Two of these feet hold a robot's pedestal to a concrete floor, which makes 800 a year. Each foot carries two posts of 100 mm square tube on its long centre line, 350 mm to either side of its middle. When the robot brakes at full reach, one post can lift with 18 kN or press with 32 kN; if the swivel runs into its end stop, the foot is pushed sideways with 21 kN. Installers use M24 floor anchors and need room for a drill and a spanner beside the posts. The foot may reach 625 mm from its middle lengthwise and 200 mm from the posts' centre line.

Lift decides this part: the plate must bend between post and anchors without yielding. I use S235 plate, which welds easily to the posts, cut by laser with its holes.

The foot is 1,100 by 220 mm. Four 26 mm holes sit at ±500 and ±60 mm, 50 mm in from the edges and 100 mm beyond the posts' faces, so drill and spanner have room. With 18 kN lifting one post, the two near anchors take 15.3 kN together. The far pair takes 2.7 kN, which bends the plate at the post's inner face with 2.7 × 0.8 = 2.2 kN m. At 20 mm thick that is 147 MPa; 15 mm would give 262 MPa and yield.

Sideways, four anchors share 21 kN, about 5 kN each. The corners are rounded to 15 mm.

CAD program (FreeCAD, mm):

```python
"""Pedestal foot."""

import FreeCAD as App
import Part
from FreeCAD import Vector


def four(width, height, centre=(0, 0)):
    return [(centre[0] + a * width / 2, centre[1] + b * height / 2) for a, b in ((1, 1), (-1, 1), (-1, -1), (1, -1))]


FOOT_L, FOOT_W, FOOT_T = 1100, 220, 20
ANCHORS = four(FOOT_L - 100, FOOT_W - 100)


def plate(length, width, thick, radius):
    box = Part.makeBox(length, width, thick, Vector(-length / 2, -width / 2, 0))
    corners = [e for e in box.Edges if abs(e.CenterOfMass.z - thick / 2) < 1e-6]
    return box.makeFillet(radius, corners)


def pierced(shape, points, d, thick):
    return shape.cut([Part.makeCylinder(d / 2, thick, Vector(x, y, 0)) for x, y in points])


foot = plate(FOOT_L, FOOT_W, FOOT_T, 15)
foot = pierced(foot, ANCHORS, 26, FOOT_T)

result = foot
Part.show(result)
```
